A lift chain ends on a small bracket under the head of a mast stage: an upright plate, 90 wide and 20 thick, with the chain's lug 189 mm below the head. The chain pulls up with 15.1 kN, 20 mm in front of the plate, and tries to swing the bracket's rear away from the head. Two gussets behind the plate must stop that. Measured back from the plate's rear face and down from the head's underside, an M10 screw comes down through the head into each gusset at 44. With the mast lowered, a fixed flange stands from 52 backward, its top 181 down. Indoor use; 400 gussets a year.

The bracket tips about the plate's front edge, where it bears on the head. The pull acts 20 in front of that edge and the rear screws 64 behind it, so they share 15.1 x 20 / 64 = 4.7 kN, or 2.4 kN each. That is light for M10.

The gusset is 20 thick, which leaves 5 each side of the thread, tapped 25 deep into its top edge. It is 58 deep at the top, so the screw's thread has 9 of metal behind it, and keeps that depth for 45 down.

Below that it tapers to 10 at the lug's height. A square gusset would strike the fixed flange each time the mast comes down, since 58 is more than 52. Tapered, it passes with about 39 to spare.

It is laser-cut from S355 and welded to the plate along its full 189 mm.

CAD program (CadQuery, mm):

```python
"""B drop gusset, drawn flat from the truck's datum: x runs forward, y up from the floor, z through the thickness.

The plate's rear face lies at x = -146, the head's underside at y = 1989.
"""

import cadquery as cq

PITCH = {3: 0.5, 4: 0.7, 5: 0.8, 6: 1, 8: 1.25, 10: 1.5, 12: 1.75, 14: 1.5, 16: 2, 18: 1, 20: 2.5, 22: 1.5}
CHAIN_H = 15
SHEAVE_TREAD = 85
SHEAVE_R = (SHEAVE_TREAD + CHAIN_H) / 2
LUG_REACH = 20
B_RAIL_Z = 95
B_RAIL_L = 1740
B_RISE = 204
B_MIDDLE_Z = B_RAIL_Z + B_RISE
B_MIDDLE_TOP = B_MIDDLE_Z + B_RAIL_L
B_MIDDLE_HEAD_T = 50
B_TOP_SHEAVE_X = -56
B_DROP_X, B_DROP_T, B_DROP_Z, B_DROP_SCREW_Y, B_GUSSET_L = B_TOP_SHEAVE_X - SHEAVE_R - LUG_REACH, 20, 1800, 28, 58


def pair_y(*points):
    return [(x, s * y) for x, y in points for s in (1, -1)]


def tap(workplane, size, depth):
    """A blind thread, drilled three pitches deeper."""
    return workplane.cboreHole(round(size - PITCH[size], 1), size, depth, depth + 3 * PITCH[size])


B_DROP_SCREWS = pair_y((B_DROP_X - B_DROP_T / 2, B_DROP_SCREW_Y), (B_DROP_X - B_DROP_T - B_GUSSET_L + 14, B_DROP_SCREW_Y))

top, front = B_MIDDLE_TOP - B_MIDDLE_HEAD_T, B_DROP_X - B_DROP_T
gusset = (
    cq.Workplane("XY")
    .polyline([(front, B_DROP_Z), (front, top), (front - B_GUSSET_L, top), (front - B_GUSSET_L, top - 45), (front - 10, B_DROP_Z)])
    .close()
    .extrude(B_DROP_T)
)

result = tap(gusset.faces(">Y").workplane(origin=(B_DROP_SCREWS[2][0], top, B_DROP_T / 2)), 10, 25)
```
